A caster stem on a robotic mower turns, and drops 12 mm when the nose is lifted. Two of these parts guide each stem, one at either end of a moulded tower, facing opposite ways.

- Stem: stainless steel, 7.92 mm diameter.
- Seats in the tower: 10.9 mm bore for the first 5 mm, then narrowing very slightly. Their end faces are 39 mm apart; the part's outer face stands 1.5 mm beyond each.
- A 12 mm collar on the stem rests on the lower part's outer face with 45 N. A clip on the stem lands on the upper one's as the caster drops.
- Radial load up to 160 N near the mouth.
- A spring of 16.4 mm inside diameter surrounds the lower one.
- No lubrication; some grit gets in. The stem must never stick, since its drop stops the blades.
- A part that works loose must not leave its seat during the drop.
- 120,000 a year.

Dry sliding on steel, in 120,000 small pieces, suits moulded acetal. The stem must fall freely even with grit about, so the bore is 8.2 mm at its narrowest, 0.28 mm over the stem before the bush is pressed in.

Only the first 6 mm of the bore guides closely; behind it the bore opens toward the tail. The 160 N then presses with 160 / (7.92 x 5.6) = 3.6 MPa, which acetal carries at this slow motion.

The outside is 11 mm, a press of 0.1 mm in the seat. A flange of 14.6 x 1.5 mm takes the collar or the clip and still passes inside the spring.

Behind the flange the body is 12.5 mm long, more than the 12 mm drop. A loose bush that follows the stem down therefore stays in its seat, and is pushed home as the caster lands.

CAD program (build123d, mm):

```python
"""Caster bush. The stem turns and slides in two of these, dry, with room for grit; z = 0 is the flange's outer face.
Its tail is longer than the caster's drop, so that even a loose one stays in its seat, and is pushed home as the caster lands."""

from build123d import *

BUSH = (8.2, 11, 14)
BUSH_FLANGE = (14.6, 1.5)
BUSH_LAND = 6

(bore, outside, length), (flange_d, flange_t) = BUSH, BUSH_FLANGE
with BuildPart() as bush:
    with BuildSketch(Plane.XZ):
        Polygon((bore / 2 + 0.4, 0), (flange_d / 2, 0), (flange_d / 2, flange_t), (outside / 2, flange_t), (outside / 2, BUSH_LAND), (outside / 2 - 0.3, length),
                (bore / 2 + 0.2, length), (bore / 2, BUSH_LAND), (bore / 2 + 0.06, 0.4), align=None)
    revolve(axis=Axis.Z)

result = bush.part
```
